This part joins a gripper tool to a six-axis robot. From the robot's axis, x runs along the tool and y across. Above is an ISO 9409-1-125-11-M10 flange: a 160 mm h8 rim, and on a 125 mm circle a 10 mm pin at 165 degrees and eleven M10 threads at 30 degree steps from it. Below, two slotted beams, 40 mm wide, run along y = ±135 and take M8 slot nuts. Two cradles stand at x = ±112, each with M6 threads at y = ±54 and ±98 and two 6 mm pins at y = ±84, one round and one diamond. Between the beams two air cylinders, 60 mm wide, lie end to end along the x axis, 4 mm below the beams' top faces. Tool and mouldings weigh up to 77 kg and are accelerated by 5 m/s² on top of gravity, and one extended arm adds about 150 N·m along x. We need six a year.

With so many holes that must agree with one another, I mill the plate from 6061 and bore the robot's and the tool's patterns in as few settings as possible. It measures 260 × 310 × 12 mm, flush with the beams' outer sides.

A recess 160 mm across and 2 mm deep centres on the robot's rim, and the 10 mm hole at 165 degrees fixes the angle; the one at 150 degrees is spare. Eight M10 screws go up into the robot beside the cylinders. The three holes over the cylinders, at 15, 195 and 345 degrees, stay empty, as a screw head has no room there. The middle is open, 80 mm across.

Five countersunk M8 screws go into each beam, 59 mm apart. The 150 N·m then acts between end screws 236 mm apart, which is 640 N over two of them. The 1,140 N of weight and acceleration bends the plate between the robot's outer screws and the beams: 570 N × 75 mm on about 238 × 10 mm, less the screw holes and the recess, is 11 MPa.

Reamed 6.02 mm holes take the cradles' pins. A second pair in each row, at y = ±69, is spare. The mouths of the pin holes and of the robot's screw holes are broken by 0.3 mm.

CAD program (CadQuery, mm):

```python
"""Flange plate."""

import math
import cadquery as cq

CLEAR = {3: 3.4, 4: 4.5, 5: 5.5, 6: 6.6, 8: 9, 10: 11, 14: 14.5, 25: 25.5, 32: 32.5}
SUNK_HEAD = {4: (8.96, 2.5), 5: (11.2, 3), 6: (13.44, 4), 8: (17.92, 5)}  # across, key
LEAD_IN = 0.5
SLIP = 0.02
EDGE_BREAK = 0.3
DOWEL = 6
CELL = 40
BEAM_Y = 135
FRAME_Y = BEAM_Y + CELL / 2
FLANGE_L, FLANGE_T, FLANGE_CORNER, FLANGE_PITCH = 260, 12, 5, 59
ROBOT_OPENING, ROBOT_FACE, ROBOT_RECESS, ROBOT_PCD, ROBOT_PIN, ROBOT_PIN_ANGLE, SPARE_PIN_ANGLE = 80, 160, 2, 125, 10, 165, 150
SPARE_PIN_AT, ROBOT_PIN_AT, *ROBOT_BOLTS = [(ROBOT_PCD / 2 * math.cos(math.radians(a)), ROBOT_PCD / 2 * math.sin(math.radians(a)))
                                            for a in (SPARE_PIN_ANGLE, *range(ROBOT_PIN_ANGLE, ROBOT_PIN_ANGLE + 360, 30))]
FLANGE_SCREWS = [(k * FLANGE_PITCH, y) for y in (-BEAM_Y, BEAM_Y) for k in range(-2, 3)]
WEB_X = 112
WEB_SCREWS = (-98, -54, 54, 98)
WEB_DOWELS = (-84, 84)
FLANGE_DOWELS = [(x, y) for x in (-WEB_X, WEB_X) for y in (*WEB_DOWELS, -69, 69)]  # the inner pairs are spare

# blank with the robot's recess
plate = (
    cq.Workplane("XY")
    .box(FLANGE_L, 2 * FRAME_Y, FLANGE_T, centered=(True, True, False))
    .edges("|Z").chamfer(FLANGE_CORNER)
    .faces(">Z").workplane(origin=(0, 0, FLANGE_T))
    .hole(ROBOT_FACE, ROBOT_RECESS)
    .faces(">Z").edges("%CIRCLE").chamfer(LEAD_IN)
    .faces(">Z").edges("%LINE").chamfer(EDGE_BREAK)
)

# opening, bolts and pins in the floor of the recess
plate = (
    plate.faces(">Z").workplane(offset=-ROBOT_RECESS, origin=(0, 0, FLANGE_T))
    .cskHole(ROBOT_OPENING, ROBOT_OPENING + 2 * LEAD_IN, 90)
    .pushPoints(ROBOT_BOLTS)
    .cskHole(CLEAR[10], CLEAR[10] + 2 * EDGE_BREAK, 90)
    .pushPoints([ROBOT_PIN_AT, SPARE_PIN_AT])
    .cskHole(ROBOT_PIN, ROBOT_PIN + 2 * EDGE_BREAK, 90)
)

# dowels, then the rim and all mouths underneath
plate = (
    plate.faces(">Z").workplane(origin=(0, 0, FLANGE_T))
    .pushPoints(FLANGE_DOWELS)
    .cskHole(DOWEL + SLIP, DOWEL + SLIP + 2 * EDGE_BREAK, 90)
    .faces("<Z").edges().chamfer(EDGE_BREAK)
)

# countersunk screws, whose holes stay sharp underneath
plate = (
    plate.faces(">Z").workplane(origin=(0, 0, FLANGE_T))
    .pushPoints(FLANGE_SCREWS)
    .cskHole(CLEAR[8], SUNK_HEAD[8][0], 90)
    .pushPoints([(x, y) for x in (-WEB_X, WEB_X) for y in WEB_SCREWS])
    .cskHole(CLEAR[6], SUNK_HEAD[6][0], 90)
)

result = plate
```
